What carries the front wheel of a youth race bike in its fork? This part, which stands still while the hub turns round it.

- Datum: the wheel's middle plane. Both sides are alike.
- Bearings with a 10 mm bore sit from 30 to 38 mm out. Their inner rings have to be clamped.
- Then come a 7 mm collar and a 5 mm locknut, which end at the fork plate's inner face, 50 mm out.
- The fork plate is 4 mm thick with a 10.4 mm slot. Outside it are a 2 mm washer and an 8.4 mm nut.
- All nuts are M10 × 1.
- The hub's bore between the bearings is 18 mm.
- A hard landing puts 900 N on each fork plate.
- Mud, water, and 3,000 bikes a year.

Each fork plate pushes 18 mm outside the bearing's middle, so a landing bends the axle with 900 × 18 = 16.2 N·m. At the root of an M10 × 1 thread, about 8.8 mm, that is some 240 MPa. I use 42CrMo4, hardened and tempered, which yields at about 750 and so keeps a threefold reserve for crooked landings.

The middle is 14 mm thick and 60 mm long. Its two ends are the shoulders that the inner rings are clamped against, and it clears the hub's bore by 2 mm all round. The 10 mm ends carry the bearings and the threads. Each runs out to 67 mm, which leaves 2.6 mm beyond the outer nut, so that the whole nut is engaged. Small chamfers help the nuts to start. The part is turned and threaded from each end, then zinc plated against rust.

CAD program (OpenSCAD, mm):

```openscad
// Front axle.

$fn = 96;

// Front hub
hub_half = 38;
hub_axle = 67;

axle_r = 5;
body_r = 7;
chamfer = 0.8;

rotate_extrude()
    polygon([
        [0, -hub_axle],
        [axle_r - chamfer, -hub_axle],
        [axle_r, -hub_axle + chamfer],
        [axle_r, -(hub_half - 8)],
        [body_r, -(hub_half - 8)],
        [body_r, hub_half - 8],
        [axle_r, hub_half - 8],
        [axle_r, hub_axle - chamfer],
        [axle_r - chamfer, hub_axle],
        [0, hub_axle]
    ]);
```
